The fixed member of a 150 mm caliper carries one outside jaw (reach at least 65 mm) and one inside jaw, and guides a 58.7 mm long slider through 153 mm; 200,000 a year are needed, for damp rooms. From the outside jaw's face (x), the centreline (y) and the front (z), the slider bears at y = ±8 mm in a 5.7 mm deep channel, its lips lap the front beyond y = ±6.7 mm, and its inside jaw, edge at x = −6.8 mm when closed, needs the room behind z = −3.5 mm above y = 8 mm, with a web behind z = −5.6 mm from y = 4 mm. A sensing strip with label, 217.2 × 12.6 × 0.55 mm with glue, lies just below the front from x = −0.8 mm, a 1.7 × 4 mm screw with a 3.2 mm head stops the slider, the tips take 5 N and should spread 0.2 mm at most under 2 N, and a 3 mm hook holds it.

Jaws and bar are one injection moulding in polyarylamide with 50% glass, which saves a joint at the most loaded corner. The tips' spread sets the resin. In PA6-GF30, at 150 mm opening, 2 N bends the bar by 2 × 83² × 150 / (6,000 × 1,640) ≈ 0.2 mm at the tips; each jaw bends some 0.05 mm more, so the tips spread about 0.3 mm and the limit is missed by 0.1 mm. In polyarylamide, at about 18,000 MPa three times as stiff, bar and fixed jaw give 0.26 / 3 ≈ 0.09 mm, and with 0.05 mm from the slider's jaw the tips spread about 0.14 mm, within the limit. The price is a dearer resin, a mould that runs at some 130 °C, and about 5 g more in the beam, which weighs 32 g.

The bar is 16 × 5.5 mm, with a 0.6 mm recess for strip and label and a 9 × 2 mm groove behind. The groove stops short of the tail, so the stop screw has 4.9 mm of resin to hold in. The outside jaw is 6.5 mm thick and cored 3.4 mm deep from the back, with cross ribs, to keep the walls even.

The outside jaw reaches 75 mm and thins to a 1.4 mm land at its tip. The inside jaw keeps to the front half, ends at z = −3.0 mm and has a 0.3 mm edge for small bores. The hanging hole, 4.2 × 11.6 mm, widens toward the back.

CAD program (CadQuery, mm):

```python
"""Beam, moulded in polyarylamide with 50% glass, whose stiffness keeps the jaws' tips from spreading."""

import math

import cadquery as cq

DRAFT = 0.5
FIT, PLAY = 0.1, 0.25  # clearance a side: between mouldings at rest, and round what moves or is cut
STROKE = 153
BEAM_L, BEAM_W = 227, 16
BEAM_T, GROOVE_W, GROOVE_DEPTH = 5.5, 9, 2  # thickness, and the groove that cores its back
EDGE = BEAM_W / 2
EYE_X, EYE_W, EYE_H = 219.7, 4.2, 11.6  # oval hanging hole
EYE_FLARE = 2  # it widens toward the back
JAW_W, JAW_T, REACH = 13.6, 6.5, 75
TIP_Y, KNEE_Y, HEEL = -EDGE - REACH, -44, (4.8, -80.3)
RELIEF, RELIEF_Y = 0.6, -23
BEVEL_Y, BEVEL_W, LAND = -66.5, 8, 1.4  # the tips are thinned to a land
CROWN_Y = 12
NIB_X, NIB_W, NIB_TIP, NIB_R, NIB_POINT = -6.8, 6.6, 28.5, 22, 1.4  # inside jaws
NIB_RELIEF, NIB_RELIEF_Y, NIB_BEVEL_Y, NIB_LAND = 0.4, 18.5, 13.5, 0.3
NIB_GAP = 0.45  # the inside jaws' edges pass this far apart, so that a 5 mm bore reads 4.9
FIXED_PARTING = (NIB_GAP - JAW_T) / 2
WEB_Y = 4  # a web behind the beam stiffens the arm of the moving inside jaw
JAW_RIM, CORE_DEPTH, CORE_RIB, CORE_RIB_YS = 2.5, 3.4, 2, (-10, -27, -44)  # coring in the jaws' backs
LABEL_X = -0.8
LABEL_L = 217.2
LABEL_W = 12.6
LABEL_SINK, LABEL_T, STRIP_T, GLUE_T = 0.05, 0.1, 0.4, 0.05  # from the beam's rims down to the floor of its recess
STRIP_Z = -LABEL_SINK - LABEL_T - STRIP_T
SLIDER_L = 58.7
PILOT = 0.8
STOP_SCREW_D = 1.7
SCREW_HEAD = 1.9
STOP_X = SLIDER_L + STROKE + SCREW_HEAD * STOP_SCREW_D / 2


def level(z):
    return cq.Workplane("XY", origin=(0, 0, z))


def span(x0, x1, y0, y1):
    """A rectangle between its sides."""
    return cq.Sketch().push([((x0 + x1) / 2, (y0 + y1) / 2)]).rect(abs(x1 - x0), abs(y1 - y0)).reset()


def drafted(sketch, z, amount, angle=DRAFT):
    """Extrudes the sketch from level z so that it narrows by the draft."""
    return level(z).placeSketch(sketch).extrude(amount, taper=angle)


def spread(height):
    """How far a drafted wall leans over a height."""
    return height * math.tan(math.radians(DRAFT))


def outside_jaw():
    """Outline of the long jaw; its upper end slopes on from the relief into the arm."""
    relief_end = RELIEF_Y - RELIEF
    points = [(0, TIP_Y), (0, relief_end), (-JAW_W, relief_end + JAW_W), (-JAW_W, KNEE_Y), (-HEEL[0], HEEL[1])]
    return cq.Sketch().polygon(points + points[:1]).vertices(">>Y[1]").fillet(3)


def inside_jaw():
    """Outline of the short jaw's point, before its back is cut to a curve."""
    run = RELIEF - NIB_X
    points = [(NIB_X, NIB_RELIEF_Y), (RELIEF, NIB_RELIEF_Y - run * RELIEF / NIB_RELIEF),
              (RELIEF, NIB_TIP - run * RELIEF / NIB_POINT), (NIB_X, NIB_TIP)]
    return cq.Sketch().polygon(points + points[:1])


def nib_back(z, lean):
    """Outline of the space behind the short jaw, with its walls moved out by lean."""
    tip_x, tip_y = NIB_X + NIB_POINT, NIB_TIP - RELIEF
    foot_x, foot_y = NIB_X + NIB_W, NIB_BEVEL_Y
    chord = math.hypot(foot_x - tip_x, foot_y - tip_y)
    rise = math.sqrt(NIB_R**2 - (chord / 2) ** 2) / chord
    cx = (tip_x + foot_x) / 2 - rise * (tip_y - foot_y)
    cy = (tip_y + foot_y) / 2 - rise * (foot_x - tip_x)
    scale = 1 - lean / (foot_x - cx)

    def on_arc(angle):
        a = math.radians(angle)
        return cx + scale * NIB_R * math.cos(a), cy + scale * NIB_R * math.sin(a)

    end = on_arc(45)
    return (
        level(z)
        .moveTo(JAW_RIM, EDGE - lean)
        .lineTo(foot_x + 0.7, EDGE - lean)
        .tangentArcPoint((foot_x - lean, EDGE + 0.7), relative=False)
        .lineTo(foot_x - lean, cy + scale * (foot_y - cy))
        .threePointArc(on_arc(20), end)
        .lineTo(JAW_RIM, end[1])
        .close()
        .val()
    )


def bar_outline(z, lean):
    """Outline of the bar, with its walls moved out by lean."""
    left, notch, right = -JAW_RIM - lean, -RELIEF - FIT + lean, BEAM_L + lean
    edge, foot = EDGE + lean, -EDGE - JAW_RIM - lean
    return (
        level(z)
        .moveTo(left, foot)
        .lineTo(notch, foot)
        .lineTo(notch, -EDGE - 1.2)
        .tangentArcPoint((-RELIEF - FIT + 1.2, -edge), relative=False)
        .lineTo(BEAM_L - 1.2, -edge)
        .tangentArcPoint((right, -EDGE + 1.2), relative=False)
        .lineTo(right, EDGE - 1.2)
        .tangentArcPoint((BEAM_L - 1.2, edge), relative=False)
        .lineTo(left, edge)
        .close()
        .val()
    )


def jaw_cores(top):
    # Ribbed pockets in the back of a long jaw, from y = top down
    points = [(-JAW_RIM, BEVEL_Y + JAW_RIM), (-JAW_RIM, top), (-JAW_W + JAW_RIM, top),
              (-JAW_W + JAW_RIM, KNEE_Y), (-JAW_W / 2 + 0.3, BEVEL_Y + JAW_RIM)]
    return (
        cq.Sketch()
        .polygon(points + points[:1])
        .push([(0, y) for y in CORE_RIB_YS])
        .rect(2 * JAW_W, CORE_RIB, mode="s")
        .reset()
        .vertices()
        .fillet(1)
    )


def bevel(x, width, y0, y1, z_face, z_land):
    """Wedge that thins a jaw between y0 and y1, from z_land at its edge x to z_face a width away."""
    fall = z_land - z_face
    return (
        cq.Workplane("XZ", origin=(0, y0, 0))
        .polyline([(x - width / 10, z_land + fall / 10), (x + 2 * width, z_face - fall), (x - width / 10, z_face - fall)])
        .close()
        .extrude(y0 - y1)
    )


# Fixed jaws, drafted both ways from the parting; the back half steps down for the slider's inside jaw and its web
arm_y = RELIEF_Y - JAW_W  # the arm reaches this far into the long jaw
arm = span(-JAW_W, -RELIEF, arm_y, CROWN_Y).vertices("<X and >Y").fillet(2)
stem = span(NIB_X + NIB_RELIEF, RELIEF, WEB_Y, NIB_RELIEF_Y)
front = (
    drafted(outside_jaw(), FIXED_PARTING, -FIXED_PARTING)
    .union(drafted(arm, FIXED_PARTING, -FIXED_PARTING))
    .union(drafted(stem, FIXED_PARTING, -FIXED_PARTING))
    .union(drafted(inside_jaw(), FIXED_PARTING, -FIXED_PARTING))
    .cut(cq.Solid.makeLoft([nib_back(FIXED_PARTING, 0), nib_back(0, spread(-FIXED_PARTING))], True))
)
back_t = JAW_T + FIXED_PARTING
back = (
    drafted(outside_jaw(), FIXED_PARTING, -back_t)
    .union(drafted(span(-JAW_W, -RELIEF, arm_y, WEB_Y), FIXED_PARTING, -back_t))
    .union(drafted(span(-JAW_W, NIB_X + NIB_W, 0, EDGE - FIT), FIXED_PARTING, -back_t))
    .cut(drafted(span(-2 * JAW_W, JAW_W, WEB_Y - 2 * PLAY, CROWN_Y), -JAW_T, JAW_T - BEAM_T))
)
beam = front.union(back)
for face, land in ((0, LAND), (-JAW_T, -LAND)):
    beam = beam.cut(bevel(0, -BEVEL_W, BEVEL_Y, TIP_Y - 1, face, (land - JAW_T) / 2))
beam = beam.cut(bevel(NIB_X, NIB_W - 1, NIB_BEVEL_Y, NIB_TIP + 1, 0, FIXED_PARTING + NIB_LAND))

# Bar, drafted like the slider's guide pads
beam = beam.union(cq.Workplane(obj=cq.Solid.makeLoft([bar_outline(0, 0), bar_outline(-BEAM_T, spread(BEAM_T))], True)))
groove = span(JAW_RIM, STOP_X - 2 * STOP_SCREW_D, -GROOVE_W / 2, GROOVE_W / 2)
beam = beam.cut(drafted(groove, -BEAM_T, GROOVE_DEPTH, angle=10))
beam = beam.cut(drafted(jaw_cores(EDGE - JAW_RIM), -JAW_T, CORE_DEPTH))

# Recess for the scale strip and its label
recess = span(LABEL_X - PLAY, LABEL_X + LABEL_L + PLAY, -LABEL_W / 2 - PLAY, LABEL_W / 2 + PLAY)
beam = beam.cut(drafted(recess, 0, STRIP_Z - GLUE_T))

# Hanging hole
eye = (
    cq.Workplane("XY", origin=(EYE_X, 0, 0))
    .ellipse(EYE_W / 2, EYE_H / 2)
    .workplane(offset=-BEAM_T)
    .ellipse(EYE_W / 2 + EYE_FLARE, EYE_H / 2 + FIT)
    .loft(combine=False)
)
beam = beam.cut(eye)

# Pilot for the stop screw
beam = beam.cut(cq.Workplane("XY").center(STOP_X, 0).circle(PILOT * STOP_SCREW_D / 2).extrude(-JAW_T))

result = beam
```
